A depth camera sits on the front of a robot's head, where guests can knock it. It needs a cover that leaves its view free and looks like part of the face.

Datum: the centre of the flat seat on the head; x across, y up, z out.
- Fixing: two 4.2 x 13 tapping screws from inside the head, at x ±54, through its 3 mm wall
- Camera on its mounts: body 60 wide, ears 81 wide, the body's highest point z 30 at y −6. Its window, 52 x 10 mm, is centred at y −15, z 27, and looks 47 degrees down from the seat's normal
- Mounts fill x ±25 to ±47, up to z 16
- Round the seat the head's skin curves away; the rim must follow that given surface closely
- Room: 170 x 60 mm, 40 mm out from the seat
- Wiped with cleaners; 2,000 a year

The screws at x ±54 need material round them, while the camera between needs less height. That gives two lobes of 25 mm radius joined by a waist, 152 x 50 mm in all. It is moulded in black PC-ABS, which takes knocks better than plain ABS, with a 2.5 mm wall.

The depth from the seat is 33 mm. Less the wall that is 30.5, about half a millimetre over the highest point of the camera's body. The window's upper edge stands a little higher, but in the opening.

The camera looks down, so the opening is cut out of the waist's lower front edge. It is 55 mm long for the 52 mm window, and starts at y −10.5 and z 18.5. The front above it stays closed and guards the camera's body.

Each lobe has a cored 8.6 mm boss for its screw, so no fixing shows. The rim is shaped to the head's skin with a gap of 0.3 mm. At the top it reaches about 15 mm behind the seat, which makes the whole cover about 48 mm deep. The walls are drafted toward the rim, and the cover leaves the mould square to its face. A shallow 18 mm dish marks each lobe.

The model, in FreeCAD:

```python
"""Pod."""

import math
import FreeCAD as App
import Part
from FreeCAD import Vector

TOWER = [(0, 257, 259, 235), (90, 255, 259, 234), (250, 252, 258, 232), (420, 241, 256, 231), (590, 226, 252, 230), (720, 213, 247, 229), (830, 199, 241, 226),
         (900, 184, 235, 221), (945, 168, 230, 214), (1000, 140, 222, 203), (1100, 70, 205, 180)]  # height, nose, tail, half width
FULL_FRONT, FULL_REAR = 3.2, 4.2  # how square the plan is: 2 is an ellipse
STATIONS = 24  # points on half a section
SLOPE = 26
HEAD = App.Placement(Vector(-32, 0, 1024), App.Rotation(Vector(0, 1, 0), -SLOPE))  # the head's top, under the bezel
SCREEN = (115, 114, 175, 3.9)  # to its lower edge, to its upper edge, half width, fullness
CROWN = (129, 124, 186, 3.9)  # where the head turns down from the screen
HEAD_SEAM, BRIM = 29, 57  # below the head's top
BRIM_TOP, BRIM_FOOT = (175, 168, 200, 3.9), (190, 175, 208, 3.9)
NECK_TOP, NECK_FOOT = (190, 156, 178, 3.6), (200, 219, 193, 3.8)
NECK_TOP_DEPTH, NECK_FOOT_Z = 69, 866
SHOULDER_Z, SHOULDER_KNEE, SHOULDER_TIP = 850, 30, (-48, 930)
ROUNDS = (14, 14, 9, 9, 12, 20)  # shoulder, neck's foot, neck's top, brim's foot, brim's top, crown


def ease(value, start, end):
    t = min(max((value - start) / (end - start), 0), 1)
    return t * t * (3 - 2 * t)


def unit(v):
    return v * (1 / v.Length)


def tower_row(z):
    """Nose, tail and half width at a height, on smooth curves through the rows."""
    k = max(i for i in range(len(TOWER) - 1) if i == 0 or TOWER[i][0] <= z)
    before, a, b, after = TOWER[max(k - 1, 0)], TOWER[k], TOWER[k + 1], TOWER[min(k + 2, len(TOWER) - 1)]
    h = b[0] - a[0]
    t = (z - a[0]) / h
    return [(1 + 2 * t) * (1 - t) ** 2 * a[i] + t * t * (3 - 2 * t) * b[i] + h * t * (1 - t) * ((1 - t) * (b[i] - before[i]) / (b[0] - before[0]) - t * (after[i] - a[i]) / (after[0] - a[0])) for i in (1, 2, 3)]


def plan_point(station, nose, tail, half, full=None):
    """A point of a rounded plan: station 0 is its nose, STATIONS its tail, by way of the left side."""
    c, s = -math.cos(math.pi * station / STATIONS), math.sin(math.pi * station / STATIONS)
    n = full or (FULL_FRONT if c < 0 else FULL_REAR)
    q = (abs(c) ** n + abs(s) ** n) ** (-1 / n)
    return Vector((nose if c < 0 else tail) * c * q, -half * s * q, 0)


def tower_line(height):
    """Half a section that lies on the tower, at a height that may change along x."""
    points = []
    for station in range(STATIONS + 1):
        z = height(0)
        for _ in range(12):
            point = plan_point(station, *tower_row(z))
            z = (z + height(point.x)) / 2
        points.append(plan_point(station, *tower_row(z)) + Vector(0, 0, z))
    return points


def head_line(depth, plan):
    return [HEAD.multVec(plan_point(station, *plan) - Vector(0, 0, depth)) for station in range(STATIONS + 1)]


def under_screen(depth, x):
    return HEAD.Base.z + (x - HEAD.Base.x) * math.tan(math.radians(SLOPE)) - depth / math.cos(math.radians(SLOPE))


def shoulder_height(x):
    """Level at the back, climbing to the tip of the notch, and from there down to the nose with the head."""
    climb = SHOULDER_Z + (SHOULDER_KNEE - x) * (SHOULDER_TIP[1] - SHOULDER_Z) / (SHOULDER_KNEE - SHOULDER_TIP[0])
    fall = SHOULDER_TIP[1] + (x - SHOULDER_TIP[0]) * math.tan(math.radians(SLOPE))
    rear = (SHOULDER_Z + climb + math.hypot(SHOULDER_Z - climb, 12)) / 2
    return (rear + fall - math.hypot(rear - fall, 12)) / 2


def skin_lines():
    """The sections of the whole outside, from the floor to the screen."""
    def blend(front, rear, start, end):
        return [a + (b - a) * ease(a.x, start, end) for a, b in zip(front, rear)]

    def graded(a, b):
        growth = max((b - a).Length / 14, 1) ** (1 / 3)
        steps = [growth**k for k in (0, 1, 2, 3, 3, 2, 1, 0)]
        return [a + (b - a) * (sum(steps[:k]) / sum(steps)) for k in range(1, 8)]

    notch = (SHOULDER_TIP[0] - 27, SHOULDER_KNEE - 8)
    lines = [tower_line(lambda x: z) for z in range(10, 720, 70)]
    lines += [tower_line(lambda x: 710 + share * (shoulder_height(x) - 710)) for share in (0.25, 0.45, 0.62, 0.75, 0.84)]
    foot = [plan_point(station, *NECK_FOOT) for station in range(STATIONS + 1)]
    corners = [tower_line(lambda x: shoulder_height(x) - 40), tower_line(shoulder_height),
               blend(tower_line(lambda x: shoulder_height(x) + 7), [p + Vector(0, 0, shoulder_height(p.x + 8) + NECK_FOOT_Z - SHOULDER_Z) for p in foot], *notch),
               blend(tower_line(lambda x: under_screen(BRIM - 3, x)), head_line(NECK_TOP_DEPTH, NECK_TOP), *notch),
               blend(tower_line(lambda x: under_screen(BRIM - 11, x)), head_line(BRIM, BRIM_FOOT), *notch),
               blend(tower_line(lambda x: under_screen(HEAD_SEAM - 2, x)), head_line(HEAD_SEAM - 2, BRIM_TOP), *notch),
               head_line(0, CROWN), head_line(0, SCREEN)]
    for before, corner, after, size in zip(corners, corners[1:], corners[2:], ROUNDS):
        ends = [[c + (p - c) * min(size / (p - c).Length, 0.34) for p, c in zip(line, corner)] for line in (before, after)]
        if corner is not corners[1]:
            lines += zip(*[graded(a, b) for a, b in zip(last, ends[0])]) if corner is corners[3] else [[(a + b) * 0.5 for a, b in zip(last, ends[0])]]
        lines += [[a * (1 - t) ** 2 + c * (2 * t * (1 - t)) + b * (t * t) for a, c, b in zip(ends[0], corner, ends[1])] for t in (0, 0.33, 0.67, 1)]
        last = ends[1]
    return lines + [[a + (b - a) * t for a, b in zip(last, corners[-1])] for t in (0.35, 0.7, 1)]


def inward(lines, depth):
    """The same sections, moved square to the surface."""
    moved = []
    for k, line in enumerate(lines):
        row = [Vector(line[1].x, -line[1].y, line[1].z), *line, Vector(line[-2].x, -line[-2].y, line[-2].z)]
        ups = [sum((unit(v) for v in (lines[min(k + 1, len(lines) - 1)][i] - p, p - lines[max(k - 1, 0)][i]) if v.Length), Vector()) for i, p in enumerate(line)]
        moved.append([p + unit(up.cross(unit(row[i + 2] - p) + unit(p - row[i]))) * depth for i, (p, up) in enumerate(zip(line, ups))])
    return moved


def ring(points):
    """A smooth closed wire through the points."""
    curve = Part.BSplineCurve()
    curve.interpolate(Points=points, PeriodicFlag=True, Parameters=[float(k) for k in range(len(points) + 1)])
    return Part.Wire([curve.toShape()])


def loft(wires):
    """A smooth solid through the wires."""
    return Part.makeLoft(wires, True, False, False, 8)


def closed(line):
    """A whole section from its left half."""
    return ring(line[::-1] + [Vector(p.x, -p.y, p.z) for p in line[1:-1]])


def skin(depth=0):
    """The body of the robot as one solid, or what lies so deep inside it."""
    lines = inward(skin_lines(), depth)
    lines[0] = [Vector(p.x, p.y, 10 - depth) for p in lines[0]]
    lines[-1] = head_line(depth, SCREEN)
    return loft([closed(line) for line in lines])


POD_TILT, POD_DEPTH, POD_LOBE, POD_LOBE_Y, POD_WAIST = 22, 33, 25, 51, 22
POD = App.Placement(Vector(-172, 0, 946), App.Rotation(
    Vector(0, -1, 0),
    Vector(math.sin(math.radians(POD_TILT)), 0, math.cos(math.radians(POD_TILT))),
    Vector(-math.cos(math.radians(POD_TILT)), 0, math.sin(math.radians(POD_TILT))), "ZXY"))  # the pad on the head that carries camera and pod
POD_SCREW_Y, POD_EYE, POD_WINDOW = 54, (18, 0.8), (55, -10.5, 18.5)  # a dish in each lobe; the opening in the waist: length, and the y and z where it starts


def outline(centre, length, width, radius):
    """A flat rectangle with rounded corners."""
    x, y = length / 2 - radius, width / 2 - radius
    arcs = [Part.makeCircle(radius, centre + Vector(i * x, j * y, 0), Vector(0, 0, 1), start, start + 90)
            for i, j, start in ((1, 1, 0), (-1, 1, 90), (-1, -1, 180), (1, -1, 270))]
    edges = []
    for arc, following in zip(arcs, arcs[1:] + arcs[:1]):
        edges += [arc, Part.makeLine(arc.Vertexes[-1].Point, following.Vertexes[0].Point)]
    return Part.Wire(edges)


def pad(centre, length, width, radius, depth, draft=2):
    """A rounded block that widens upward from its face at the centre point."""
    grow = depth * math.tan(math.radians(draft))
    wires = [outline(centre + Vector(0, 0, z), length + 2 * g, width + 2 * g, radius + g) for z, g in ((0, 0), (depth, grow))]
    return Part.makeLoft(wires, True, True)


def boss(point, diameter, length, hole=0):
    """A drafted boss from its end face toward the wall, cored all the way."""
    cone = Part.makeCone(diameter / 2, diameter / 2 + length * math.tan(math.radians(1)), length, point)
    if hole:
        cone = cone.cut(Part.makeCone(hole / 2, hole / 2 - length * math.tan(math.radians(0.6)), length, point))
    return cone


def section(z, inset):
    lobe, waist = POD_LOBE - inset, POD_WAIST - inset
    quarter = [(0, waist), (20, waist + 1.5), *[(POD_LOBE_Y + lobe * math.cos(math.radians(a)), lobe * math.sin(math.radians(a))) for a in (110, 80, 50, 25, 0)]]
    half = quarter + [(x, -y) for x, y in quarter[-2::-1]]
    return ring([Vector(x, y, z) for x, y in half + [(-x, y) for x, y in half[-2:0:-1]]])


def pillow(wall):
    dome = [section(POD_DEPTH - 22 + (22 - wall) * math.sin(math.radians(a)), wall + (11 - wall) * (1 - math.cos(math.radians(a)))) for a in (10, 28, 46, 64, 80, 90)]
    return loft([section(POD_DEPTH - back, wall - (back - 20) * 0.03) for back in range(66, 22, -6)] + dome)


bosses = [boss(Vector(x, 0, 0), 8.6, POD_DEPTH, 3.4) for x in (-POD_SCREW_Y, POD_SCREW_Y)]
region = Part.makeBox(200, 80, 76, Vector(-100, -40, -26)).cut(skin(-0.3).transformed(POD.inverse().toMatrix()))
length, edge, sill = POD_WINDOW
eyes, backs = [[boss(Vector(x, 0, POD_DEPTH - POD_EYE[1] - wall), POD_EYE[0] + wall, 2) for x in (-POD_LOBE_Y, POD_LOBE_Y)] for wall in (0, 2.5)]
room = pillow(2.5).cut(bosses + backs)
window = pad(Vector(0, edge - 10, sill), length, 20, 1, 18, 1)

cover = pillow(0).common(region).cut([room, window, *eyes])

result = cover.removeSplitter()
Part.show(result)
```
